Two hinged heater lids, one long and one short, face each other end to end. Each needs its facing end closed. Both lids are folded from 1.5 mm steel sheet to one section, measured from the tube's axis: 380 wide from 1 to 139 above it, then sloping in to 300 wide at 174. The lid's front and rear edges have lips 20 wide, turned inward at the bottom.

The end is welded to the edge of that sheet. When the lid shuts, it comes down over a fibre sleeve 90 across, centred on the axis. The sleeve has a 104 rim that starts 19.5 inside the sheet's edge, and the closed lid has to help keep it in. The other lid's end plane is only 6 mm from this sheet's edge, and both ends need room. 120 a year, two to a machine.

Since both lids have one section, I want one piece for both. The end is the same to the left and right of the tube, so turned half round about the vertical it closes the other lid. That gives the shop a single blank to cut 120 times a year.

It is 1.5 mm DC01, cut to the lid's outline with 3 mm corner radii. Two such ends use 3 of the 6 mm between the lids and leave 3 free, so nothing may stand out from the face.

Along the bottom a 20 mm lip is folded inward. It stiffens the long free edge and stops 1 mm before the sleeve's rim, so the sleeve cannot creep out. A half-round cut of 90.3 diameter goes over the sleeve. The lip is 334 long, to pass between the lid's own lips, and the sheet is relieved at its ends for the bend.

CAD program (OpenSCAD, mm):

```openscad
// Lid inner end. The tube's axis is the x axis, and z is up. The outer face lies on x = 0,
// so the edge of the lid's sheet is at x = -1.5.

$fn = 180;

HEATER_W = 380;
SHELL_T = 1.5;
SEAM = 1;
LID_H = 174;
LID_CREASE = 139;
LID_TOP_W = 300;
LIP = 20;
NECK_D = 90;
NECK_SEAT_D = NECK_D + 0.3;
HALF_W = HEATER_W / 2;
LID_SIDE = [[HALF_W, LID_CREASE], [LID_TOP_W / 2, LID_H]];
run = HALF_W - LIP - 3;
eps = 0.01;

// An outline from its half at positive or negative first coordinates.
function both_sides(half) =
    concat(half, [for (i = [len(half) - 1 : -1 : 0]) [-half[i][0], half[i][1]]]);

function arc(centre, r, angles) =
    [for (a = angles) centre + r * [cos(a), sin(a)]];

module wall_outline() {
    difference() {
        offset(r = 2 * SHELL_T)
            offset(delta = -2 * SHELL_T)
                polygon(both_sides(concat([[HALF_W, SEAM]], LID_SIDE)));
        square([2 * run + 3, 11], center = true);  // bend reliefs
    }
}

// The section of the folded lip, with an inside radius of the sheet's thickness.
module lip_section() {
    bend = [-2 * SHELL_T, SEAM + 2 * SHELL_T];
    polygon(concat(
        [[-LIP, SEAM]],
        arc(bend, 2 * SHELL_T, [-90 : 3 : 0]),
        [[0, 20], [-SHELL_T, 20]],
        arc(bend, SHELL_T, [0 : -3 : -90]),
        [[-LIP, SEAM + SHELL_T]]
    ));
}

difference() {
    union() {
        translate([-SHELL_T, 0, 0])
            rotate([90, 0, 90])
                linear_extrude(SHELL_T)
                    wall_outline();
        rotate([90, 0, 0])
            linear_extrude(2 * run, center = true)
                lip_section();
    }
    rotate([0, 90, 0])
        cylinder(d = NECK_SEAT_D, h = 2 * (LIP + eps), center = true);
}
```
